A bench centrifuge of 1.45 kg needs feet that keep it from sliding: 80,000 a year, four per machine.

Each foot sits at a 6.0 mm hole in the 2.5 mm floor. The underside, the datum, is flat within 12 mm of the hole's axis. A circuit board lies 5 mm above the floor, partly over two holes.

Hold the datum 7 mm above the bench, for cooling air.

At rest a foot carries 14.2 / 4 = 3.6 N. Pressing the lid with 15 N brings each front foot to 3.6 + 15 / 2 = 11 N. An unbalanced rotor shakes each foot sideways by an estimated 0.5 N at speed and 4 N briefly in run-up.

Feet must stay in when the machine is lifted, and keep spills out of the holes. Expect 5 to 40 °C and daily wiping with detergent and 70% ethanol.

Grip comes first: at speed, 0.5 N sideways on 3.6 N of weight needs a friction coefficient of 0.14, which rubber on a dry bench exceeds. The 4 N in run-up may shift it briefly: to be tested. I use NBR, compression moulded in one piece with its own fastening.

A 6 mm neck, 2.5 mm long, fills the hole. Above it a 7.6 mm barb overlaps the floor by 0.8 mm, and tapers to 5 mm to enter easily. It ends 2.3 mm above the floor, clear of the board.

A blind bore of about 3 mm lets the barb squeeze inward through the hole. The 1.3 mm closed end keeps spills out. The barb also strips from the mould, so no slide is needed.

The 7 mm high body widens from 17 to 19 mm upward, as draft. It stands on a ring of about 62 mm²: 11 / 62 = 0.18 MPa, light for rubber.

The model, in CadQuery:

```python
"""Foot, upright as in use. z = 0 is the bench; the datum, the floor's underside, is at z = FOOT_H."""

import cadquery as cq

WALL = 2.5
FOOT_H = 7
FLOOR_Z = FOOT_H + WALL
FOOT_STEM = 6


def rim(radius):
    """A filter for the circular edge of this radius."""
    return lambda edge: abs(edge.radius() - radius) < 1e-4


stem = FOOT_STEM / 2
foot = (
    cq.Workplane("XZ")
    .polyline([
        (6, 0),
        (8.5, 0),
        (9.5, FOOT_H),
        (stem, FOOT_H),
        (stem, FLOOR_Z),
        (stem + 0.8, FLOOR_Z),
        (stem - 0.5, FLOOR_Z + 2.3),
        (0, FLOOR_Z + 2.3),
        (0, FLOOR_Z + 1),
        (1.3, FLOOR_Z + 1),
        (1.5, FOOT_H - 2),
        (5.8, FOOT_H - 2),
    ])
    .close()
    .revolve(360, (0, 0, 0), (0, 1, 0))
)
foot = foot.edges("%CIRCLE").filter(rim(8.5)).fillet(1.2)
foot = foot.edges("%CIRCLE").filter(rim(5.8)).fillet(1)

result = foot
```
